The upper link of a picking arm is a tube between two turned aluminium end pieces. Wires run inside it.

Measure from either end piece's shoulder.

- The shoulders are 216 mm apart and 86 mm across; the tube should run flush with them.
- Each end piece enters the tube by 25 mm with a diameter of 79.94 mm, and has a hole for a 4 mm cross pin, 12.5 mm from its shoulder. Both pins must lie on the same side, since they set the angle between the arm's shoulder and elbow.

At peak the link sees 150 N m in bending, or as much in twist. It may tilt by no more than 1 mrad under it, because the blades are most of a metre further out. Weight here loads the shoulder. Humid air. 50 a year.

Stiffness for little weight decides, so the tube is thin and as wide as the shoulders allow: drawn 6061, turned to 86 mm outside. With a 79 mm bore it weighs 0.51 kg. At 150 N m it tilts by 150,000 × 216 / (69,000 × 773,000) = 0.6 mrad. In twist it gives 150,000 × 216 / (26,000 × 1,546,000) = 0.8 mrad, still within the limit. The bending stress at the thinner ends is about 10 MPa.

Only the ends are bored, to 80 mm over 26 mm. This leaves 0.06 mm on diameter for adhesive and 1 mm of room behind each end piece. Between them the drawn bore stays as it is, which saves machining and keeps the wall at 3.5 mm.

The adhesive carries the load. A twist of 150 N m is 3,750 N at 40 mm radius, spread over 6,280 mm²: 0.6 MPa. The two 4 mm holes are reamed on one line, so the pins set the angle while the adhesive cures and back it up later. The tube is anodised against the humid air.

CAD program (build123d, mm):

```python
"""Upper arm tube."""

import math
from functools import cache
from typing import NamedTuple
from build123d import *

LEAD_IN = 0.5


class Collar(NamedTuple):
    """A link's end: it takes a spigot, clocked by a dowel and held by radial countersunk screws under a rubber band."""

    d: float
    bore: float
    depth: float
    way: float  # bore behind the shoulder
    band: float
    screw: float
    screw_l: float
    screws: int
    screw_at: float  # from the end face
    dowel: tuple  # diameter and length


class Drive(NamedTuple):
    """One size of joint. Its axis is z, the output looks down, the branch along +x."""

    name: str
    collar: Collar
    d: float
    wall: float
    face: float  # z of the housing's output face
    reach: float  # x of the branch's end
    rim: float  # z at which the slanted rim and the cap's top cross the axis
    top: float
    top_slope: float
    cap_wall: float
    cap_r: float
    cap_screw: float
    lug_r: float
    # What follows is inside
    gear_d: float
    gear_h: float
    gear_pcd: float
    gear_screws: int
    spline_screws: int
    gear_screw: float
    gear_screw_l: float
    spline_d: float
    spline_h: float
    spline_pcd: float
    spline_screw_l: float
    flex_d: float
    ring_d: float
    ring_h: float
    sleeve_d: float
    stator_d: float
    stator_h: float
    rotor_d: float
    rotor_bore: float
    bearing: tuple  # bore, outside, width, inner ring's outside
    shaft_bore: float
    wave_press: float
    seal: tuple  # shaft, outside, width
    tube_bearing: tuple  # as the rotor's
    tube_bore: float
    brake_d: float
    post_pcd: float
    lead_way: tuple  # the sleeve's hole that the stator's plug passes: radius and diameter
    board_d: float
    terminal_r: float
    lug_l: float
    socket_r: float
    phase_d: float

    @property
    def tube_d(self):
        return self.tube_bearing[0]

    @property
    def gear_top(self):
        return self.face + 1 + self.gear_screw + self.gear_h

    @property
    def seat(self):
        return self.gear_top + ADAPTER_T + SLEEVE_FLANGE_T

    @property
    def stator_z(self):
        return self.seat + 6

    @property
    def rear_bearing_z(self):
        return self.stator_z + self.stator_h + 5

    @property
    def end(self):
        return self.rear_bearing_z + self.bearing[2] + 4.5

    @property
    def shaft_top(self):
        return self.end + BRAKE_H + SEAM + ENCODER_T

    @property
    def board_z(self):
        return self.end + BRAKE_EAR_T + POST_L


LARGE_COLLAR = Collar(d=112, bore=96, depth=11, way=86, band=11, screw=4, screw_l=16, screws=8, screw_at=6, dowel=(4, 10))
LARGE = Drive("Large", LARGE_COLLAR, d=118, wall=5, face=-63, reach=74.5, rim=34, top=61, top_slope=9, cap_wall=2.5, cap_r=8, cap_screw=3, lug_r=48.5,
              gear_d=110, gear_h=30, gear_pcd=102, gear_screws=12, spline_screws=16, gear_screw=4, gear_screw_l=50, spline_d=85, spline_h=9, spline_pcd=77, spline_screw_l=25, flex_d=61,
              ring_d=88, ring_h=14, sleeve_d=82, stator_d=76, stator_h=20, rotor_d=52, rotor_bore=30, bearing=(25, 37, 7, 28.8), shaft_bore=18, wave_press=0.04,
              seal=(22, 28, 4), tube_bearing=(15, 21, 4, 17), tube_bore=13, brake_d=54, post_pcd=62, lead_way=(28.5, 15), board_d=82, terminal_r=28, lug_l=14, socket_r=31, phase_d=1.8)
SEAM = 0.5
TUBE_PIN = (4, 8)
ADAPTER_T = 4
SLEEVE_FLANGE_T = 3
BRAKE_H = 11
BRAKE_EAR_T = 3
POST_L = 16
ENCODER_T = 2.5
UPPER_ARM = 425
UPPER_TUBE, FORE_TUBE, TUBE_LAP = (86, 80), (75, 70), 25  # outside, inside
TUBE_SKIM = 1
UPPER_CONE = 30
UPPER_TUBE_L = UPPER_ARM - 2 * (LARGE.reach + UPPER_CONE)


def chamfered(profile):
    """The points of a profile; a third number on a point is a chamfer there."""
    points = []
    for before, here, after in zip(profile[-1:] + profile[:-1], profile, profile[1:] + profile[:1]):
        if len(here) == 2:
            points.append(here)
            continue
        for other in (before, after):
            share = here[2] / math.dist(here[:2], other[:2])
            points.append((here[0] + share * (other[0] - here[0]), here[1] + share * (other[1] - here[1])))
    return points


def turn(profile, at=(Location(),), mode=Mode.ADD):
    """Revolves a profile of (radius, z) about the z axis of each place."""
    with BuildSketch(Plane.XZ) as section:
        Polygon(*chamfered(profile), align=None)
    solid = revolve(section.sketch, Axis.Z, mode=Mode.PRIVATE)
    add([place * solid for place in at], mode=mode)


def pins(d, points, z0, z1, plane=Plane.XY, mode=Mode.ADD):
    with BuildSketch(plane.offset(z0)) as circles:
        with Locations(*points):
            Circle(d / 2)
    extrude(circles.sketch, z1 - z0, dir=plane.z_dir, mode=mode)


def holes(d, points, z0, z1, plane=Plane.XY):
    pins(d, points, z0, z1, plane, Mode.SUBTRACT)


CENTRE = [(0, 0)]


def cross_pin(z, radius, turned=0):
    return Rot(0, 0, turned) * Pos(radius, 0, z) * Rot(0, 90, 0)


def arm_tube_profile(tube_size, length):
    outside, inside = tube_size
    seat, raw, lap = inside / 2, (inside - TUBE_SKIM) / 2, TUBE_LAP + 1
    return [(seat, 0, LEAD_IN), (outside / 2, 0), (outside / 2, length), (seat, length, LEAD_IN), (seat, length - lap), (raw, length - lap - 1), (raw, lap + 1), (seat, lap)]


def tube_pins(tube_size, length):
    """The upper arm's two housings look the same way, the forearm's opposite ways."""
    return [cross_pin(TUBE_LAP / 2, tube_size[0] / 2), cross_pin(length - TUBE_LAP / 2, tube_size[0] / 2, 180 * (tube_size == FORE_TUBE))]


@cache
def make_arm_tube(tube_size, length):
    with BuildPart() as arm_tube:
        turn(arm_tube_profile(tube_size, length))
        for place in tube_pins(tube_size, length):
            holes(TUBE_PIN[0], CENTRE, -TUBE_PIN[1], 1, Plane(place))
    return arm_tube.part


result = make_arm_tube(UPPER_TUBE, UPPER_TUBE_L)
```
